An adjustable stop screw must be held beside the moving table of an air slide. This bracket carries it from the slide's fixed body.

Heights are from the base, and distances outward from the seat's floor. The seat is an upright channel in the body's flank, 16 mm wide, with walls 2 mm high, and runs to a height of 33.5 mm. It has two M8 threads on its middle line, at heights 10 and 26, with 8 mm of full thread in aluminium; tighten to 12 N m.

The stop screw is M14 × 1.5, lies along the travel 13.5 mm out at height 44.5, and is locked by a nut 19 mm across flats. From height 34 up, the table slides past 2 mm out. The carrier plate is at height 0. The table strikes the screw with a peak of about 700 N. 1,500 a year, greasy workshop air.

The stop is 18.5 mm above the upper fixing screw, so each blow tries to twist the bracket in its channel. I make it 15.8 mm thick, 0.2 mm less than the channel, so that the walls back up the screws.

It is one profile, milled from 6061 flat bar and anodised: 25 mm deep and 53.5 mm tall, starting 2 mm above the base. From height 33 the inner face steps back to 3 mm, which leaves 1 mm beside the table.

The M14 thread runs through the full thickness. The M8 heads sink 12.5 mm, so M8 × 20 screws enter the body by 7.5 mm. Their 14 mm counterbores leave only 0.9 mm on each side. The section there still has a modulus of about 580 mm³, and 700 N × 18.5 mm makes about 22 MPa.

The model, in build123d:

```python
"""Extension bracket. x = 0 is its front face, y = 44 the seat's floor and z = 0 the base; above the body it stands back from the table."""

from collections import namedtuple
from build123d import *

FRONT = (-1, 0, 0)
PORT_SIDE = (0, 1, 0)
Tap = namedtuple("Tap", "d pitch drill depth drilled")  # thread to the tap's tip, and tap drill, each with its depth
Sunk = namedtuple("Sunk", "d head sink depth")  # clearance hole and counterbore, each with its depth
MOUTH = 0.3  # chamfer at the mouth of a hole
BORE_Z = 18
BODY_PORT_Y = 46
SEAT_PLAY = 0.2  # of the bracket between the walls of its seat
BRACKET_SEAT_W = 16
BRACKET_SEAT_Y = BODY_PORT_Y - 2
BRACKET_HOLE_ZS = (BORE_Z - 8, BORE_Z + 8)
BRACKET_T = BRACKET_SEAT_W - SEAT_PLAY
BOLT_D = 14
BOLT_PITCH = 1.5
FRONT_BOLT_Y = 57.5
FRONT_BOLT_Z = 44.5
BRACKET_OUT_Y, BRACKET_BOTTOM, BRACKET_TOP, BRACKET_NECK_Y, BRACKET_NECK_Z = 69, 2, 55.5, 47, 33
BRACKET_HOLE = Sunk(9, 14, 12.5, BRACKET_OUT_Y - BRACKET_SEAT_Y)
BRACKET_BOLT_TAP = Tap(BOLT_D, BOLT_PITCH, BOLT_D - BOLT_PITCH, BRACKET_T, BRACKET_T)


def facing(way, points):
    """A place at each point, with its z along way."""
    return [Plane(point, z_dir=way).location for point in points]


def tapped_holes(tap, way, points, mouth=MOUTH):
    with Locations(*facing(way, points)):
        CounterSinkHole(tap.d / 2, tap.d / 2 + mouth, tap.depth, 90)
        Hole(tap.drill / 2, tap.drilled)


def sunk_holes(hole, way, points):
    with Locations(*facing(way, points)):
        CounterSinkHole(hole.head / 2, hole.head / 2 + MOUTH, hole.sink, 90)
        Hole(hole.d / 2, hole.depth)


with BuildPart() as bracket:
    with BuildSketch(Plane.YZ):
        Polygon((BRACKET_SEAT_Y, BRACKET_BOTTOM), (BRACKET_OUT_Y, BRACKET_BOTTOM), (BRACKET_OUT_Y, BRACKET_TOP), (BRACKET_NECK_Y, BRACKET_TOP), (BRACKET_NECK_Y, BRACKET_NECK_Z), (BRACKET_SEAT_Y, BRACKET_NECK_Z), align=None)
    extrude(amount=BRACKET_T)
    sunk_holes(BRACKET_HOLE, PORT_SIDE, [(BRACKET_T / 2, BRACKET_OUT_Y, z) for z in BRACKET_HOLE_ZS])
    tapped_holes(BRACKET_BOLT_TAP, FRONT, [(0, FRONT_BOLT_Y, FRONT_BOLT_Z)])

result = bracket.part
```
